A solenoid air valve needs a seat high in a robot's tower, behind a cross bar.

Distances are from the middle of the bar's top, backward and to either side:
- The bar is 19.05 mm wide. It has M4 threads at 60 mm either side, in nuts whose heads stand 0.8 mm proud.
- The valve body, 80 mm across and 27 mm deep, is centred 48 mm back. Coils lengthen it to 156 mm. It is held from above by two M3 screws with nuts, 39 mm back and 8 mm either side.
- An air elbow 12 mm thick points straight down, 20.5 mm back on the middle line.
- The arm comes to rest 10 mm in front of the bar, so nothing may stand out past the bar's front face.
- Between the tower's legs there is 215 mm.
- The valve with its fittings weighs 270 g; bumps reach three times that. One is needed a year.

In a bump the valve weighs about 8 N, 48 mm behind the bar. Even if only 20 mm of width at each of the bar's screws carries that, a 2 mm plate sees under 20 MPa, so flat 6061-T6 sheet needs no flange or brace. One laser-cut blank is the whole part.

The shelf is 80 x 150 mm with 6 mm corners. Its front edge is flush with the bar's front face, which keeps it out of the arm's way. Its back edge lies 70 mm behind the bar's middle, past the valve body. The coils overhang the sides by 3 mm each and need no support.

Two 4.5 mm holes take the bar's screws and two 3.4 mm holes the valve's. The elbow passes down through a 16 mm hole, with 2 mm of room all round.

The part in CadQuery (millimetres):

```python
"""Valve shelf."""

import cadquery as cq

RAIL = 19.05
M3_HOLE = 3.4
M4_HOLE = 4.5
SHELF_X = 128
SHELF_L = 80
SHELF_W = 150
SHELF_T = 2
VALVE_X = 80
SHELF_SCREW_Y = (-60, 60)
VALVE = (80, 27, 18)
VALVE_SCREWS = [(-8, -9), (8, -9)]
ELBOW_RISE = 14
ELBOW_HOLE = 16

result = (
    cq.Workplane("XY")
    .moveTo(RAIL / 2 - SHELF_L / 2, 0)
    .rect(SHELF_L, SHELF_W)
    .extrude(SHELF_T)
    .edges("|Z")
    .fillet(6)
    .faces(">Z")
    .workplane(origin=(0, 0, 0))
    .pushPoints([(0, y) for y in SHELF_SCREW_Y])
    .hole(M4_HOLE)
    .pushPoints([(VALVE_X - SHELF_X - y, x) for x, y in VALVE_SCREWS])
    .hole(M3_HOLE)
    .pushPoints([(VALVE_X - SHELF_X + VALVE[1] / 2 + ELBOW_RISE, 0)])
    .hole(ELBOW_HOLE)
)
```
